The pump's controller must know the camshaft's angle once per turn, within a degree. Design the disc that a slotted optical sensor reads.

All sizes are from the shaft's axis. The shaft ends in a spigot 10 mm across and 0.8 mm high, with a flat 3 mm from the axis; an M4 screw and a 12 mm washer close on it. The sensor's slot is 5 mm wide, its middle lies 0.5 mm beyond the spigot's shoulder, and its fork reaches in from radius 22 to radius 15. Seen from the screw, the sensor stands on the left, and its light must pass when the flat is at the bottom. Speeds go up to 500 rpm. Solvent vapour is about. One per pump, 1,500 a year.

A flat steel disc does this, laser cut from 1 mm sheet. It is thicker than the spigot is high, so the washer clamps the disc and not the shaft's end. It clears the sensor's slot by 2 mm on either side.

At 40 mm diameter it reaches well into the fork and stays 2 mm from its root. The mark is a notch 2 mm wide, cut from the rim to radius 15, a quarter turn clockwise from the flat. Turned over, the disc would fit too, so its side must be checked. At 500 rpm it lets light through for about 2 ms.

The D-shaped hole has 0.05 mm of play all round. The flat's edge lies 4 mm from its middle, so a centred disc can turn 0.05 / 4 rad = 0.7 degrees. One pushed aside could turn twice as far, and a degree leaves only 0.02 mm for that, too little to centre by hand. So the hole's flat is pressed onto the spigot's flat while the screw is tightened. The disc then can't turn, and its notch shifts by only 0.05 mm, or 0.2 degrees. Paint protects the steel, but the hole is masked, because a coat there would use up the play.

The model, in build123d:

```python
"""Index disc."""

from build123d import *

CUT = Mode.SUBTRACT
INDEX_SPIGOT = (10, 3, 0.8)
INDEX_T = 1
INDEX_PLAY = 0.05


def block(x, y, z, mode=Mode.ADD):
    """A box between two values on each axis."""
    with Locations((sum(x) / 2, sum(y) / 2, sum(z) / 2)):
        Box(abs(x[1] - x[0]), abs(y[1] - y[0]), abs(z[1] - z[0]), mode=mode)


def rod(d, z0, z1, at=((0, 0),), mode=Mode.ADD, tip=None):
    """Cylinders along z of each place; with tip, cones that end in that diameter at z1."""
    with Locations(*at), Locations((0, 0, (z0 + z1) / 2)):
        if tip is None:
            Cylinder(d / 2, abs(z1 - z0), mode=mode)
        else:
            Cone(*((d / 2, tip / 2) if z1 > z0 else (tip / 2, d / 2)), abs(z1 - z0), mode=mode)


d, flat, _ = INDEX_SPIGOT
with BuildPart() as disc:
    with BuildSketch() as bore:
        Circle(d / 2 + INDEX_PLAY)
        split(bisect_by=Plane.XZ.offset(-flat - INDEX_PLAY))
    rod(40, 0, INDEX_T)
    extrude(bore.sketch, INDEX_T, mode=CUT)
    block((15, 21), (-1, 1), (0, INDEX_T), CUT)

result = disc.part
```
